A single-acting lift cylinder with a 50 mm bore pushes a 40 mm rod at up to 200 bar, which is 39 kN. The piston must seal the oil below it, guide the rod's lower end through a stroke of 757 mm, and fasten to the rod, which has an M20 thread 32 mm deep in its end face. Its wearing parts are bought: a lip seal of 40 x 50 x 7 mm and a guide strip 15 mm wide and 1.5 mm thick. At the top of the stroke it stops against a ring of 42 to 48 mm diameter. The cylinder leans with its load, so side force is low. We make 400 cylinders a year.

Everything here but two spanner holes is round and concentric, so the piston is turned from C45 bar with its stud in one piece. The oil only ever pushes. The force passes through the flat shoulder into the rod's end, about 940 mm² round the thread, with 42 MPa, and the M20 stud merely holds the two together. A relief at its root lets the rod seat fully. A piston that is round all over would give a spanner no hold to tighten it, so the lower face has two blind holes for a pin spanner, 5 mm in diameter, 6 mm deep and 28 mm apart across the centre, which keeps them 3.5 mm clear of the seal groove. The stud goes in with thread lock, as nothing else keeps it from working loose.

The body is 50 mm long and 49.5 mm in diameter, so steel stays off the bore. The seal sits low, next to the oil, in a groove 8 mm wide with a 40 mm floor. Above it, a 15 mm groove with a 47 mm floor holds the guide strip, which fills the gap to the bore and takes what side force there is.

The upper land is 11 mm thick and meets the stop ring. At 200 bar that contact sees 93 MPa. A small bevel on the lower edge eases the piston into the barrel.

The part in build123d (millimetres):

```python
"""Piston."""

from build123d import *

BORE = 50
PISTON_H = 50


def turned(profile, mode=Mode.ADD):
    """Revolves a half section of (diameter, z) about z."""
    with BuildSketch(Plane.XZ, mode=Mode.PRIVATE) as half:
        Polygon(*[(d / 2, z) for d, z in profile], align=None)
    revolve(half.sketch, Axis.Z, mode=mode)


PISTON_SECTION = [(0, 0), (47.5, 0), (BORE - 0.5, 1), (BORE - 0.5, 6), (40, 6), (40, 14), (BORE - 0.5, 14), (BORE - 0.5, 24), (47, 24), (47, 39), (BORE - 0.5, 39), (BORE - 0.5, PISTON_H),
                  (16.4, PISTON_H), (16.4, PISTON_H + 5), (20, PISTON_H + 5), (20, PISTON_H + 23), (16, PISTON_H + 25), (0, PISTON_H + 25)]
section = PISTON_SECTION  # its M20 stud goes in with thread lock

with BuildPart() as piece:
    turned(section)
    with Locations((-14, 0, 3), (14, 0, 3)):  # blind holes for a pin spanner
        Cylinder(2.5, 6, mode=Mode.SUBTRACT)
    with Locations((-14, 0, 6.75), (14, 0, 6.75)):  # the drill's point
        Cone(2.5, 0, 1.5, mode=Mode.SUBTRACT)

result = piece.part
```
